- Holds a spray tip and its anti-drip valve on a drone's nozzle stem. Crews change tips with gloved hands, without tools.
- Datum: the stem's lower end face, on the upright nozzle axis.
- Stem: 15 mm round, with two opposite round lugs (4.85 mm radius, centred 5.3 mm off the axis) between 2 and 4.5 mm above the datum. An 18 mm collar starts 9 mm above it.
- Stack below the datum: seal 1.7 mm as squeezed, valve flange 1.3, seal 1.7, tip flange 2.3; all up to 15 mm across.
- Tip: below its flange, a 12.3 mm body with two flats 10 mm apart; it ends 17 mm below the datum. The flats must lie in line with the lugs, to aim the fan.
- Pressure: 3.5 bar at most.
- Crop chemicals, vibration.
- Make 800 a year.

The lugs call for a bayonet: push up, turn a quarter, let go. At the end of the turn each lug drops into a pocket 0.3 mm deep. The squeezed seals hold it there, so vibration cannot turn the cap back.

Pressure pushes the cap off with 0.35 MPa x 177 mm² = 62 N. The roof over the lugs is 3 mm thick, and so is the floor under the tip's flange.

The floor's hole follows the tip's flats with 0.1 mm of play on each, in line with the locked lugs, so the fan points the same way after every change. The tip stands 7 mm out of the cap, which keeps the fan clear of it.

The rim flares to 46 mm and gives a gloved hand more leverage than the 23 mm top would.

Acetal resists the spray and slides on the lugs. At 800 a year I turn it from rod and mill the ways, without a mould.

The model, in OpenSCAD:

```openscad
// Nozzle cap. The flared bayonet cap. It is keyed to the tip's flats and clamps tip, valve and seals to the stem; the lugs enter on y and lock on x. z points up along the nozzle's axis, and the stem's lower end face, the datum, lies at z = -82.

$fn = 96;
eps = 0.01;

STEM_END = -82;
TIP_D = 15;
TIP_FLANGE = 2.3;
TIP_BODY = 12.3;
TIP_FLATS = 10;
VALVE_FLANGE = 1.3;
SEAL_GAP = 1.7;  // an O-ring of 2 mm cord lies on each side of the valve's flange
TIP_SEAT = STEM_END - 2 * SEAL_GAP - VALVE_FLANGE - TIP_FLANGE;
BAYONET_AT = 5.3;
BAYONET_R = 4.85;
BAYONET_PLAY = 0.15;
BAYONET_Z = -77.5;
BAYONET_H = 2.5;
BAYONET_CATCH = 0.3;
CAP_OUT = [[8, -92], [23, -80.5], [23, -78], [11.5, -74.5]];
CAP_BORE = TIP_D + 0.25;

BAYONET_WAY = 2 * (BAYONET_R + BAYONET_PLAY);  // the lugs' way through the cap
BAYONET_FLOOR = BAYONET_Z - BAYONET_H - 2 * BAYONET_CATCH - 0.2;

bottom = CAP_OUT[0][1];
top = CAP_OUT[len(CAP_OUT) - 1][1];

// A round piece, from an outside that closes on the axis.
module solid_section(points)
    rotate_extrude()
        polygon(concat([[0, points[0][1]]], points, [[0, points[len(points) - 1][1]]]));

// A spray tip's body, with the flats that lie along its fan.
module tip_outline(play = 0) {
    r = play > 0 ? 2.1 : 0;
    offset(r = r) offset(delta = -r)
        intersection() {
            circle(TIP_BODY / 2 + 2.5 * play);
            square([TIP_D, TIP_FLATS + 2 * play], center = true);
        }
}

difference() {
    solid_section(CAP_OUT);

    translate([0, 0, TIP_SEAT])
        cylinder(d = CAP_BORE, h = top - TIP_SEAT + eps);

    translate([0, 0, bottom - eps])
        linear_extrude(top - bottom + 2 * eps)
            tip_outline(0.1);

    // the quarter turns from the lugs' entry to their lock
    for (angle = [0, 180])
        rotate(angle)
            translate([0, 0, BAYONET_FLOOR])
                linear_extrude(BAYONET_Z - BAYONET_CATCH - BAYONET_FLOOR)
                    intersection() {
                        square(CAP_BORE);
                        circle(BAYONET_AT + BAYONET_WAY / 2);
                    }

    // the lugs' catches on x and their entries on y
    for (way = [[0, BAYONET_Z], [90, top + eps]], turn = [0, 180])
        rotate(way[0] + turn)
            translate([BAYONET_AT, 0, BAYONET_FLOOR])
                cylinder(d = BAYONET_WAY, h = way[1] - BAYONET_FLOOR);
}
```
